- One sits at each side of a spherical bearing in the hinges of a prosthetic ankle, and centres the bearing in its fork.
- Fork: 14 mm between the cheeks.
- Bearing inner ring: 9 mm wide, 10 mm bore, end faces 13.2 mm across.
- Hinge pin: 7.99 mm. It must slide in by hand and be held in the middle of the 10 mm bore.
- The rod's eye, 9 mm wide with a 19 mm bore, tilts about 7° round the bearing and must not touch.
- Bearing and both washers go into the fork as one unit, before the pin.
- Load across the pin: 2.1 kN, shared by two washers.
- 40 a year.

The pin is 8 mm and the bearing's bore 10 mm, so the washer gets a sleeve that fills the difference. One turned piece then spaces the ring and carries the pin.

The shoulder is 2.45 mm thick: half of 14 less 9, with 0.05 mm of play so that the unit slides into the fork. At 13 mm across it stays within the ring's 13.2 mm face and clear of the tilting eye.

The sleeve is 9.97 mm across, which leaves a film's room for retaining compound in the ring. It is 4.3 mm long, so two of them meet with 0.4 mm to spare. Together they press on the pin with 31 MPa (2,100 N / (8 × 8.6 mm)). Stainless 303 turns cleanly and needs no coating that would upset these fits. Bore, sleeve and shoulder come from one chucking.

The part in FreeCAD (millimetres):

```python
"""Hinge washer."""

import FreeCAD as App
import Part
from FreeCAD import Vector

FORK_GAP = 14
PIN_D = 8
BEARING_BORE = 10
BEARING_INNER_W = 9
SPACER_D, SPACER_PLAY, SPACER_EDGE = 13, 0.05, 0.3
SPACER_T = (FORK_GAP - BEARING_INNER_W) / 2 - SPACER_PLAY
SPIGOT_D, SPIGOT_L = BEARING_BORE - 0.03, 4.3

spacer = Part.makeCylinder(SPACER_D / 2, SPACER_T)
spigot = Part.makeCylinder(SPIGOT_D / 2, SPIGOT_L, Vector(0, 0, -SPIGOT_L))
washer = spacer.fuse(spigot).removeSplitter()
ends = [e for e in washer.Edges
        if abs(e.CenterOfMass.z + SPIGOT_L) < 1e-4 or abs(e.CenterOfMass.z - SPACER_T) < 1e-4]
washer = washer.makeChamfer(SPACER_EDGE, ends)
washer = washer.cut(Part.makeCylinder(PIN_D / 2, SPIGOT_L + SPACER_T + 2, Vector(0, 0, -SPIGOT_L - 1)))

result = washer
Part.show(result)
```
